- This piece is the straight length of a robot's upper arm, between the shoulder and elbow castings.
- The two castings' shoulders stand 164 mm apart. Each is 98 mm across, and the outside should run on flush so that it wipes clean.
- From each shoulder a spigot 93.4 mm in diameter reaches 25 mm inward. It has a 4 mm cross-pin hole 12.5 mm from the shoulder; both holes are on the same side and set the castings' angle.
- The spigots are hollow, 86 mm inside, and a cable harness passes through.
- A sudden stop can bend or twist the arm with 138 N m.
- Indoor use, IP54, up to 40 °C. 1,000 a year.

Both neighbours are round and in line, so a drawn 6061-T6 tube does the job with little machining. It is faced to 164 mm, bored at the ends and drilled.

The outside is 98 to match the castings, and the wall is 2.5. Each end is bored to 93.5 for 26 mm. That leaves a glue gap of 0.05 all round the spigot and 1 mm beyond its end, then a short taper leads back to the 93 bore.

The bored ends are the weakest section, with 2.25 of wall and a pin hole. There 138 N m gives about 9 MPa, and about three times that at the hole's edge, still far below the alloy's yield. In twist the epoxy sees 138,000 / (2π × 46.7² × 25) = 0.4 MPa.

The pin holes are 4.1, so the pin slips through the tube and grips in the spigot. It sets the angle while the glue cures, and keeps the tube on if the bond ever fails. The tube is anodised for the bond, then painted.

The part in build123d (millimetres):

```python
"""Upper arm tube."""

import math
from build123d import *

UPPER_ARM = 280
BOND = 0.05
PRESS = 0.02
EDGE = 0.3
DOWEL_LENGTH = 8
DRIVE_PIN = 3
DRIVE_PIN_LENGTH = 8
TUBE_WALL, SPIGOT_LENGTH, TUBE_PIN = 2.5, 25, 4
WALL, SEAM = 4, 3
CAP_WALL = 2
LIP_PLAY = 0.25
CUP_SINK = 1
NOSE, NOSE_GAP = 3, 0.5  # the cartridge's pilot in the gear case
CLAMP = 2.5
GROMMET_NECK = 10
GROMMET_GRIP = 4
BRAKE_SINK = 2
RING_WEB = 3.5
BOARD = 1.6
SPACER = 5
WIRE_PLATE = 2


class Size:
    """One size of joint. Stations (at_...) run along its axis from the coupling face toward the cap."""

    def __init__(self, **sizes):
        vars(self).update(sizes)
        self.reach = self.front + SEAM
        self.bore = self.od - 2 * WALL
        self.seat = self.bore + 1
        self.lip = self.od - 2 * (CAP_WALL + LIP_PLAY)
        self.tube_seat, self.core = self.od - 2 * TUBE_WALL + 0.5, self.bore - 4
        self.spigot = self.tube_seat - 2 * BOND
        self.ball_seat, self.throat = self.ball_od - PRESS / 2, self.tube_bore - 0.4
        self.collar = self.spline_width + NOSE - NOSE_GAP
        self.shaft_end, self.sleeve = self.shaft - 2, self.brake_bore - 1
        self.at_case = self.flange + self.roller_width
        self.at_cup = self.at_case - CUP_SINK
        self.at_lobes = self.at_case + 3
        self.at_shelf = self.at_lobes + self.lobe
        self.at_motor = self.at_cup + self.cup_length
        self.at_spline = self.at_motor - self.spline_width
        self.at_shaft = self.at_spline - 2
        self.at_seal = self.at_motor + 1
        self.at_front_bearing = self.at_seal + self.seal_width + 1
        self.at_stack = self.at_front_bearing + self.ball_width + 1.5
        self.at_rear_bearing = self.at_stack + self.stack + 1
        self.at_plate = self.at_stack + self.stack + self.end_turns + 0.5
        self.at_posts = self.at_plate + self.plate
        self.at_brake = self.at_posts - BRAKE_SINK
        self.at_rings = self.at_brake + self.brake_length + 0.5 + RING_WEB
        self.at_reader = self.at_posts + self.reader_post
        self.at_board = self.at_posts + self.post
        self.at_wire_plate = self.at_board + BOARD + SPACER
        self.at_grip = self.at_wire_plate + WIRE_PLATE + GROMMET_NECK - GROMMET_GRIP / 2


LARGE = Size(
    name="Large", od=98, front=62, back=67, port=58, skirt=14, blend=7,
    screw=4, screws=10, circle=82, start=9, pilot=72, port_flange=12.5, thread=9.2, flange=6, shelf=7, lobe=8, pin_side=1,
    gear=20, gear_od=70, gear_circle=62, gear_screws=16, case_od=73, rated=64, peak=107,
    roller_width=14, roller_split=50, roller=4, roller_load=9, hub=24, hub_circle=36, hub_screws=12,
    cup=50, cup_length=29, cup_boss=32, cup_circle=24, cup_screw=5, cup_screws=8, spline_width=7.5, grease=15,
    cartridge=74, front_wall=10, stator=66, rotor=39, rotor_bore=23, stack=20, end_turns=4, watts=300,
    shaft=20, shaft_bore=16, ball="6804", ball_od=32, ball_width=7, ball_split=24, seal_od=28, seal_width=4,
    plate=8, brake_od=54, brake_bore=26, brake_length=14, brake_circle=47, brake_torque=1.2,
    tube=15, tube_bore=13, tube_ball="6702", tube_ball_od=21, ring_bore=38, ring_od=48,
    reader_post=20, post=25, post_circle=61, lead_circle=60, board=86, finger=9,
    cup_pin=DRIVE_PIN, cup_pin_length=DRIVE_PIN_LENGTH, cup_pin_depth=5.2, cup_pin_circle=27,
    pin_circle=43, pins=6, clamp=CLAMP, bundle=3.8, rail_out="+48V",
    power_plugs=((18.5, 12), (30, 16.5)), bus_plugs=((21, -10), (29, -20)),
    motor_plug=(-12, 25), brake_plug=(-9, -26), encoder_plug=(-20, -19), button=(-31, -17),
    screw_length=14, hub_length=10, cup_screw_length=12, gear_length=45, brake_screw_length=16,
)
UPPER_TUBE = UPPER_ARM - 2 * LARGE.port


def chamfered(corners):
    """An outline of (r, z) corners; a third number chamfers that corner."""
    points = []
    for before, (r, z, *size), after in zip([corners[-1], *corners], corners, [*corners[1:], corners[0]]):
        for other in (before, after) if size else ():
            part = size[0] / math.dist((r, z), other[:2])
            points.append((r + (other[0] - r) * part, z + (other[1] - z) * part))
        if not size:
            points.append((r, z))
    return points


def half_section(corners):
    with BuildSketch(Plane.XZ) as sketch:
        with BuildLine():
            Polyline(*chamfered(corners), close=True)
        make_face()
    return sketch.sketch


def pin_plane(j, z=SPIGOT_LENGTH / 2):
    """Where the cross pin enters a tube and its spigot, on the link's far side."""
    return Plane((j.pin_side * j.od / 2, 0, z), x_dir=(0, 0, 1), z_dir=(j.pin_side, 0, 0))


def arm_tube_outline(j, length):
    bore, seat, depth = j.od / 2 - TUBE_WALL, j.tube_seat / 2, SPIGOT_LENGTH + 1
    return [(seat, 0, EDGE), (j.od / 2, 0, EDGE), (j.od / 2, length, EDGE), (seat, length, EDGE), (seat, length - depth),
            (bore, length - depth - 1), (bore, depth + 1), (seat, depth)]


def pin_planes(j, length):
    return [pin_plane(j), pin_plane(j, length - SPIGOT_LENGTH / 2)]


j = LARGE
length = UPPER_TUBE

with BuildPart() as part:
    revolve(half_section(arm_tube_outline(j, length)).rotate(Axis.Z, 90), Axis.Z)
    with Locations(*pin_planes(j, length)):
        Hole(TUBE_PIN / 2 + 0.05, DOWEL_LENGTH)

result = part.part
```
